A generator's control panel is held along its left edge by an upright piece in the corner of the frame. Datum: the axis of the panel's lower left bolt, at the panel's flat back, seen from behind.
- Panel: two M6 bolts from the front, at the datum and 92 mm above it. No spanner reaches behind.
- Post: an upright 28 mm steel tube. Its side is 16 mm left of the bolts, and its axis 1 mm behind the panel's back.
- Rail: a flat steel plate above the panel, its inner face in line with the panel's back, from 108 to 146 mm above the datum.
- Room: a plastic case behind the panel begins 16 mm right of the bolts. Behind the piece 50 mm is free.
- Load: half of a 1.5 kg panel, and half of a 100 N push on a plug.
- Outdoors, shaken. 20,000 a year.

Held by the rail alone, the strut would hang 108 mm down to the lower bolt, and 50 N on it would twist the rail with 5.4 N·m. So its face runs 16 mm left to touch the post and is welded along that edge as well as to the rail.

It is an angle of 2 mm S235, 148 mm long. The top 26 mm lap behind the rail. The face ends 13 mm right of the bolts, 3 mm short of the case, and there a flange turns 24 mm back to stiffen it.

The two bolt holes are 8.7 mm, for M6 clinch nuts pressed in from behind, since no spanner gets there. A progressive die pierces and bends the piece. Its coat is masked where the nuts need it.

The model, in CadQuery:

```python
"""Panel strut.

x runs up, y to the right as seen from behind, z forward to the panel.
The origin lies 60 mm above the brief's datum, at half the strut's length.
"""

import cadquery as cq

TUBE_D = 28
POST_X = 281
STRUT_W, STRUT_D, STRUT_L, STRUT_T, STRUT_Z = 26, 24, 148, 2, 334
CLINCH_HOLE = 8.7
PANEL_X = -119
PANEL_Z = 320
PANEL_L = 290
PANEL_BOLT = ((PANEL_L - STRUT_W) / 2, 46)

# Section of the angle as (y, z)
STRUT_EDGE = TUBE_D / 2 - POST_X - PANEL_X + PANEL_BOLT[0]
STRUT_SECTION = [
    (STRUT_EDGE, 0),
    (STRUT_W / 2, 0),
    (STRUT_W / 2, -STRUT_D),
    (STRUT_W / 2 - STRUT_T, -STRUT_D),
    (STRUT_W / 2 - STRUT_T, -STRUT_T),
    (STRUT_EDGE, -STRUT_T),
]

# An upright angle, bent with an inside radius of STRUT_T
strut = (
    cq.Workplane("YZ")
    .polyline(STRUT_SECTION)
    .close()
    .extrude(STRUT_L / 2, both=True)
    .edges(cq.selectors.NearestToPointSelector((0, STRUT_W / 2, 0)))
    .fillet(2 * STRUT_T)
    .edges(cq.selectors.NearestToPointSelector((0, STRUT_W / 2 - STRUT_T, -STRUT_T)))
    .fillet(STRUT_T)
)

# The holes for the control panel's nuts
strut = (
    strut.copyWorkplane(cq.Workplane("XY"))
    .pushPoints([(PANEL_Z - STRUT_Z + s * PANEL_BOLT[1], 0) for s in (-1, 1)])
    .hole(CLINCH_HOLE, STRUT_T)
)

result = strut
```
